- Holds a fuel nozzle in the middle of a carburetor barrel, so that the air's suction draws fuel from a well beside it. It also forms the barrel's 38 mm throat.
- Datum: barrel axis, and the top of a 0.5 mm gasket on the body's pad.
- Barrel: cast, 43.2 mm across at the pad and 42.7 mm at 14 mm below.
- Fuel well: centred 31 mm from the axis, with M3 threads 8 mm to either side. A perforated 4 mm tube is to hang in it from this part and needs bleed air from above. The well's main jet is 2.8 mm.
- Headroom over the well: 10.5 mm.
- A 5.95 mm air valve shaft crosses the barrel 17 mm below the datum, 2.5 mm off axis toward the well. It lies in open-topped recesses and must be kept in, yet turn freely. Its shut plates, level with its top, need a stop.
- Petrol with ethanol, up to 100 °C.
- Two per carburetor, 60,000 a year.

Nozzle, arm, throat ring and mounting block can be one zinc die casting, parted under the block. Zinc fills the thin ring well, and the part is small enough for its weight not to matter.

The ring narrows to 38 mm level with the pad and reaches down to just above the air valve shaft. Its lower edge keeps the shaft in and stops the shut plates, so no separate retainer is needed. A 0.3 mm relief over the shaft leaves nearly 0.4 mm of play.

The nozzle is a 17.5 mm tall tube with an 8 mm throat. A 3.9 mm passage runs to it through the 6 mm wide arm. That is 1.9 times the jet's area, so the jet sets the flow. It is drilled straight in from the block's outer end, where a 4 mm seat takes a plug. The block is 10 mm high, has a reamed 4 mm hole for the hanging tube, and a 1 mm air bleed above it.

CAD program (FreeCAD, mm):

```python
"""Secondary booster."""

from math import radians, sqrt, tan
import FreeCAD as App
import Part
from FreeCAD import Vector

DRAFT = 1.5
HALF = 23
PAD = 50
MOUNT = PAD + 0.5  # the mounting block stands on a gasket
SECONDARY = (-HALF, 6)
SECONDARY_WELL = 31
SECONDARY_EARS = (8, -8)
EAR = 3.5
AIR_VALVE = (-25.5, 33.5)
VALVE_RELIEF = 0.3  # in the venturi rings, over the air valve's shaft
BOOSTER_PLUG = (4, 2.4)
DISCHARGE, DISCHARGE_Z = BOOSTER_PLUG[0] - 0.1, 3.5  # bore from well to booster, and its height over the gasket


def rounded_rect(x0, x1, width, r, z):
    """A rectangular wire with rounded corners, centred on the x axis."""
    y = width / 2
    c = r * (1 - sqrt(0.5))
    edges = [
        Part.LineSegment(Vector(x0 + r, -y, z), Vector(x1 - r, -y, z)),
        Part.Arc(Vector(x1 - r, -y, z), Vector(x1 - c, -y + c, z), Vector(x1, -y + r, z)),
        Part.LineSegment(Vector(x1, -y + r, z), Vector(x1, y - r, z)),
        Part.Arc(Vector(x1, y - r, z), Vector(x1 - c, y - c, z), Vector(x1 - r, y, z)),
        Part.LineSegment(Vector(x1 - r, y, z), Vector(x0 + r, y, z)),
        Part.Arc(Vector(x0 + r, y, z), Vector(x0 + c, y - c, z), Vector(x0, y - r, z)),
        Part.LineSegment(Vector(x0, y - r, z), Vector(x0, -y + r, z)),
        Part.Arc(Vector(x0, -y + r, z), Vector(x0 + c, -y + c, z), Vector(x0 + r, -y, z)),
    ]
    return Part.Wire([e.toShape() for e in edges])


def slot(x, length, width, z):
    """A slot-shaped wire along y."""
    r = width / 2
    y = length / 2 - r
    edges = [
        Part.Arc(Vector(x + r, y, z), Vector(x, y + r, z), Vector(x - r, y, z)),
        Part.LineSegment(Vector(x - r, y, z), Vector(x - r, -y, z)),
        Part.Arc(Vector(x - r, -y, z), Vector(x, -y - r, z), Vector(x + r, -y, z)),
        Part.LineSegment(Vector(x + r, -y, z), Vector(x + r, y, z)),
    ]
    return Part.Wire([e.toShape() for e in edges])


def prism(x0, x1, width, r, height, draft=DRAFT):
    """A block with rounded corners that narrows toward its top."""
    by = height * tan(radians(draft))
    root = rounded_rect(x0, x1, width, r, 0)
    tip = rounded_rect(x0 + by, x1 - by, width - 2 * by, r - by, height)
    return Part.makeLoft([root, tip], True, True)


def spun(profile):
    """A solid of revolution about z from (r, z) points."""
    points = [Vector(r, 0, z) for r, z in profile]
    face = Part.Face(Part.makePolygon(points + points[:1]))
    return face.revolve(Vector(0, 0, 0), Vector(0, 0, 1), 360)


def drill(d, depth, ream=None):
    """What a drill or reamer takes out, going up from the origin."""
    r = (ream or d) / 2
    return spun([(0, 0), (r, 0), (r, depth), (0, depth + 0.6 * d / 2)])


def ears(well):
    """The flange that is screwed down on both sides of the fuel well."""
    by = EAR * tan(radians(DRAFT))
    length = SECONDARY_EARS[0] - SECONDARY_EARS[1] + 8
    root = slot(well, length, 8, 0)
    tip = slot(well, length - 2 * by, 8 - 2 * by, EAR)
    return Part.makeLoft([root, tip], True, True)


def booster_casting(well):
    """Booster tube on the barrel's axis, joined by an arm to the block that is screwed over the fuel well."""
    tube = spun([(4.6, -0.01), (6.1, -0.01), (6.6, 0), (6.1, 17.5), (5.2, 17.5), (4, 3)])
    arm = prism(4.7, well, 6, 1, DISCHARGE_Z + 3)
    top = max(arm.Faces, key=lambda f: f.CenterOfMass.z)
    arm = arm.makeFillet(0.7, top.Edges)
    block = prism(well - 5, well + 5.5, 10, 2.5, 10, 1)
    return tube.fuse(arm).fuse(ears(well)).fuse(block)


def secondary_casting():
    """Its venturi ring traps the air valve's shaft, and is the stop of the shut plates."""
    foot = AIR_VALVE[1] + 3.05 - MOUNT
    ring = spun([(20, foot), (21.15, foot), (21.35, 0), (21.2, 5), (20.2, 5), (19, 0)])
    relief = Part.makeBox(
        5, 2 * HALF, VALVE_RELIEF, Vector(SECONDARY[0] - AIR_VALVE[0] - 2.5, -HALF, foot)
    )
    return booster_casting(SECONDARY_WELL).fuse(ring).removeSplitter().cut(relief)


casting = secondary_casting()

# bore from the well's outer side to the booster, reamed for its plug
mouth = App.Placement(
    Vector(SECONDARY_WELL + 5.5, 0, DISCHARGE_Z), App.Rotation(Vector(0, 1, 0), -90)
)
plug_seat = drill(DISCHARGE, 3, ream=BOOSTER_PLUG[0])
plug_seat.Placement = mouth
discharge = drill(DISCHARGE, SECONDARY_WELL + 2.5)
discharge.Placement = mouth

# fuel well, from below
well = drill(5.8, DISCHARGE_Z + 1).translated(Vector(SECONDARY_WELL, 0, 0))
well_top = drill(3.8, 8.7, ream=4).translated(Vector(SECONDARY_WELL, 0, 0))

# vent over the well, and screw holes in the ears
vent = Part.makeCylinder(0.5, 4, Vector(SECONDARY_WELL, 0, 7))
screws = [Part.makeCylinder(3.4 / 2, EAR + 2, Vector(SECONDARY_WELL, y, -1)) for y in SECONDARY_EARS]

result = casting
for tool in [plug_seat, discharge, well, well_top, vent] + screws:
    result = result.cut(tool)
result = result.removeSplitter()
Part.show(result)
```
